- Turns a dividing head's index plate from the change-gear shaft, at 1:1.
- The two shafts cross at 90 degrees, 51 mm apart.
- Its mate is a steel gear on the plate's sleeve, which gets the same teeth as this one. The point where they mesh lies at the middle of both gears.
- Shaft: 20 mm, with a 6 mm parallel key, and a 16 mm seat between shoulder and circlip.
- Torque needed at the plate: 5.2 Nm, in both directions, at slow feed speeds.
- The gear dips in mineral oil.
- No special gear cutters may be bought, and the pair should need no shimming.
- 400 a year.

Bevel gears would need their own cutters and shims. Two equal helical gears at 45 degrees, both right-handed, also turn the drive through 90 degrees, and an ordinary hob cuts them. A small shift along either shaft does not upset their mesh.

With module 1.5 and 24 teeth, the pitch diameter is 1.5 x 24 / cos 45 = 50.9 mm. That fits the 51 mm between the shafts with 0.1 mm to spare.

Such teeth touch at a point and slide along each other 1.4 times as fast as the pitch circles move. Steel on steel could scuff, so this gear is CuSn12 bronze against the steel mate. The tooth force is modest, 5.2 / 0.0255 = 204 N around the plate gear, and about as much along this gear's shaft.

The blank is turned 16 mm wide to fill its seat, and the 20 mm bore gets a broached 6 mm keyway. Between the keyway's corners and the tooth roots 10.4 mm of metal remains.

The part in CadQuery (millimetres):

```python
"""Input gear."""

from math import acos, atan, cos, degrees, pi, radians, sin, tan
import cadquery as cq

# involute teeth of 20 degrees, centred on z = 0; the helix is right-handed
module = 1.5
teeth = 24
width = 16
helix = 45
backlash = 0.1

shaft = 20
key_width = 6
key_depth = 2.8  # DIN 6885, depth in hub
edge = 0.5

r = module * teeth / cos(radians(helix)) / 2
pressure = atan(tan(radians(20)) / cos(radians(helix)))
base, root, tip = r * cos(pressure), r - 1.25 * module, r + module
twist = degrees(width * tan(radians(helix)) / r)


def polar(r, angle):
    return r * cos(radians(angle)), r * sin(radians(angle))


def half(radius):
    """Half the angle that a tooth spans at a radius."""
    roll = acos(base / radius)
    return degrees(pi / 2 / teeth - backlash / 2 / r + tan(pressure) - pressure - tan(roll) + roll)


# The toothed rim, with a tooth on +x halfway across
flank = r - 0.2 * module
rim = cq.Workplane("XY", origin=(0, 0, -width / 2)).moveTo(*polar(root, -twist / 2 - half(root)))
for k in range(teeth):
    centre = 360 * k / teeth - twist / 2
    rim = (
        rim.threePointArc(polar(flank, centre - half(flank)), polar(tip, centre - half(tip)))
        .threePointArc(polar(tip, centre), polar(tip, centre + half(tip)))
        .threePointArc(polar(flank, centre + half(flank)), polar(root, centre + half(root)))
        .threePointArc(polar(root, centre + 180 / teeth), polar(root, centre + 360 / teeth - half(root)))
    )
wheel = rim.close().twistExtrude(width, twist)

# bore, chamfered at both ends
bore = (
    cq.Workplane("XZ")
    .polyline([
        (0, -width / 2),
        (shaft / 2 + edge, -width / 2),
        (shaft / 2, -width / 2 + edge),
        (shaft / 2, width / 2 - edge),
        (shaft / 2 + edge, width / 2),
        (0, width / 2),
    ])
    .close()
    .revolve(360, (0, 0), (0, 1))
)

keyway = cq.Workplane("XY").box(shaft / 2 + key_depth, key_width, 2 * width, centered=(False, True, True))

result = wheel.cut(bore).cut(keyway)
```
